Design the rod of a hydraulic balancing cylinder. It only ever pulls: 113 kN in work, 147 kN at the 250 bar test load.

Measure from the piston's shoulder. The piston has a 46 mm nose and an M30 × 2 stud 40 mm long. The pivot eye, with the same stud and a 58 mm shoulder, seats 640 mm further on. Between them the rod slides 499 mm through a gland made for 50 mm, with a guide ring, a PTFE step seal, a polyurethane U-cup and a wiper. At assembly the rod is pushed through the fitted seals with its piston end first, before the piston goes on. The outer length works in foundry dust and wash water. The yearly need is 150.

Since the rod never pushes, buckling plays no part, and the gland's 50 mm is ample. I start from hardened, ground shaft bar and turn only the ends, so the sliding surface arrives ground. Hard chrome protects it from dust and water.

Both neighbours bring M30 × 2 studs, so each end gets an M30 × 2 thread 45 mm deep. The thinnest section is at the piston end, 46 mm outside the thread: 147,000 / 955 mm² = 154 MPa.

That end begins at 46 mm, to match the piston's nose, and widens to 50 mm over 8 mm. The slope is 14° to the axis, so the seal lips ride up it and don't meet a sharp edge. The length is 640 mm, shoulder to shoulder.

The part in CadQuery (millimetres):

```python
"""Piston rod."""

import cadquery as cq

PITCH = 2  # ISO 261: fine from M22

ROD = 50
ROD_THREAD = 30
ROD_LENGTH = 640
ROD_END = 46  # the gland's seals slide on over a cone of 14 degrees
THREAD_DEPTH = 45

# the half section, with its outer corners chamfered
rod = (
    cq.Workplane("XZ")
    .polyline([
        (0, 0),
        (ROD_END / 2 - 0.4, 0),
        (ROD_END / 2, 0.4),
        (ROD_END / 2, 1),
        (ROD / 2, 9),
        (ROD / 2, ROD_LENGTH - 0.5),
        (ROD / 2 - 0.5, ROD_LENGTH),
        (0, ROD_LENGTH),
    ])
    .close()
    .revolve(360, (0, 0, 0), (0, 1, 0))
)

# a tapped hole down from z = 0: thread, core and drill point
r = ROD_THREAD / 2
core, end = r - PITCH / 2, THREAD_DEPTH + 3 * PITCH
tapped_hole = (
    cq.Workplane("XZ")
    .polyline([
        (0, 0),
        (r, 0),
        (r, -THREAD_DEPTH),
        (core, -THREAD_DEPTH),
        (core, -end),
        (0, -end - 0.6 * core),
    ])
    .close()
    .revolve(360, (0, 0, 0), (0, 1, 0))
)

result = (
    rod
    .cut(tapped_hole.mirror("XY"))
    .cut(tapped_hole.translate((0, 0, ROD_LENGTH)))
)
```
